A kettle hangs over a fire on a run of twenty of these parts. The cook changes its height by putting the tripod's hook through a different one.

- Twenty in line make a run of 500 to 620 mm under load, 300 g at most.
- Each joins the next and swings freely on it. The end ones also join a ring of 5.5 mm rod and an eye of 8 mm bar with a 10 mm bore.
- The tripod's hook, round rod of 5 to 10 mm, must enter any of them while both neighbours are in place.
- Height steps of 35 mm or less, wherever the support seats.
- Load: 150 N in line, with a factor of 1.5 against yield at 300 °C, taken as 65% of the cold yield.
- It must stay sound well past 410 N cold, where the hook below begins to open.
- Flame and rain.
- 60,000 a year.

A 10 mm support, a 5 mm wire and the 8 mm eye fill 23 mm of the opening's length. The support may also rest on a neighbour's wire, which adds 5 mm to a step, so the pitch can be at most 30 mm. An inside of 28 × 11 mm meets both, and twenty links make 560 mm.

The wire is 5 mm mild steel, S235. At 150 N its crowns see about 50 MPa, so yield comes near 700 N cold. Wire of 4 mm would yield at about the hook's load, and 6 mm would bring the run to 388 g.

Left unwelded, one side would carry all the load at about 135 MPa, too much when hot. Each link is therefore bent open, hooked in, folded shut and butt welded. The joint is mid-side, away from the highly bent crowns. Its trimmed band stands 0.4 mm proud and narrows the opening to 10.6 mm, which a 10 mm support just passes.

CAD program (FreeCAD, mm):

```python
"""Link. An oval of wire, butt welded in the middle of its +Y side."""

import FreeCAD as App
import Part
from FreeCAD import Vector

WIRE = 5
PITCH = 28  # a link's inside length
LINK_INSIDE = 11
LINK_BEAD = 0.4  # height of the weld's upset
LINK_R = (LINK_INSIDE + WIRE) / 2
LINK_SIDE = PITCH - LINK_INSIDE

weld = Vector(0, LINK_R, 0)
p1 = Vector(LINK_SIDE / 2, LINK_R, 0)
p2 = Vector(LINK_SIDE / 2, -LINK_R, 0)
p3 = Vector(-LINK_SIDE / 2, -LINK_R, 0)
p4 = Vector(-LINK_SIDE / 2, LINK_R, 0)

oval = Part.Wire([
    Part.LineSegment(weld, p1).toShape(),
    Part.Arc(p1, Vector(LINK_SIDE / 2 + LINK_R, 0, 0), p2).toShape(),
    Part.LineSegment(p2, p3).toShape(),
    Part.Arc(p3, Vector(-LINK_SIDE / 2 - LINK_R, 0, 0), p4).toShape(),
    Part.LineSegment(p4, weld).toShape(),
])
bead = Part.makeSphere(WIRE / 2 + LINK_BEAD, weld, Vector(1, 0, 0))
section = Part.Wire([Part.Circle(weld, Vector(1, 0, 0), WIRE / 2).toShape()])
link = oval.makePipeShell([section], True, False).fuse(bead).removeSplitter()

result = link
Part.show(result)
```
